Beside the equipment racks stands a narrow bay for mains switchgear, 265 mm wide, from 135 to 2,038 mm above the floor. This part closes its rear. Heights below are also from the floor, and sides are as seen from the front.

- Right: a rack post, 50 mm deep and flush with the bay's rear, has M6 threads 25 mm in from the rear, at 350 and 1,850 mm.
- Left: the opening for a side door starts 100 mm in from the rear. The door weighs 27 kg and its middle is 480 mm from its hinges. These are 1,280 mm apart, and their leaves reach 32 mm back from the opening's edge.
- Mains cable: a snap-in gland with a 32 mm body, in the middle at 235 mm. Its catch grips 2 mm behind its flange.
- Air: two fans in the bay's front, near top and bottom, each with a 110 mm opening round a 42 mm hub, need a way through.

Twelve a year, for a dry room.

One folded sheet can be rear wall, door jamb and mounting flange together. I cut and fold it from 2 mm DC01 steel and coat it. The thickness is what the gland's catch needs.

The left flange is 100 mm deep and ends at the door's opening, so the hinge leaves lie fully on it. The door pulls on the upper hinge with 27 × 9.81 × 480 / 1,280 = 99 N, which the folded corner stiffens the sheet to carry.

The right flange is 45 mm deep and stays within the post's 50 mm. It has two 7 mm holes for the M6 screws, 25 mm from the rear.

For the air there are two groups of eight slots, 160 × 8 mm, one low and one high. A group opens about 10,200 mm². A fan's ring has π / 4 × (110² − 42²) = 8,100 mm², so the slots don't throttle it. The 12 mm bars between them keep the wall stiff.

The gland's hole is 32.2 mm, a close fit on its body.

The model, in CadQuery:

```python
"""Power bay back. Its lower edge, 135 mm above the floor, lies on z = 0."""

import cadquery as cq

TOP = 2040
BAY_X = (-1840, -1240)
BAY_W = 500
RACK_TUBE = 50
RACK_X0 = BAY_X[0] - BAY_W / 2 - RACK_TUBE
SHEET = 2
ROOF_Z = TOP - SHEET
BAY_SCREW_Z = (350, 1850)
POWER_X0, POWER_Z, POWER_RETURN = -2405, 135, 100
POWER_W = RACK_X0 - POWER_X0
GLAND_Z = 235


def power_bay_channel():
    """The back of the power bay; its outer face lies on y = 0."""
    half = POWER_W / 2
    channel = (
        cq.Workplane("XY")
        .polyline([
            (-half, -POWER_RETURN),
            (-half, 0),
            (half, 0),
            (half, -45),
            (half - SHEET, -45),
            (half - SHEET, -SHEET),
            (-half + SHEET, -SHEET),
            (-half + SHEET, -POWER_RETURN),
        ])
        .close()
        .extrude(ROOF_Z - POWER_Z)
    )
    # bent to an inside radius of one thickness
    channel = channel.edges("|Z").filter(lambda e: abs(e.Center().y + SHEET) < 0.01).fillet(SHEET)
    channel = channel.edges("|Z").filter(lambda e: abs(e.Center().y) < 0.01).fillet(2 * SHEET)
    screws = (
        cq.Workplane("YZ")
        .pushPoints([(-RACK_TUBE / 2, z - POWER_Z) for z in BAY_SCREW_Z])
        .circle(7 / 2)
        .extrude(POWER_W)
    )
    return channel.cut(screws)


vents = (
    cq.Workplane("XZ", origin=(0, 5, 0))
    .pushPoints([(0, z + 20 * k) for z in (250, 1650) for k in range(8)])
    .rect(160, 8)
    .extrude(10)
    .edges("|Y")
    .fillet(3)
)
gland = (
    cq.Workplane("XZ", origin=(0, 5, GLAND_Z - POWER_Z))
    .circle(32.2 / 2)
    .extrude(10)
)

result = power_bay_channel().cut(vents).cut(gland)
```
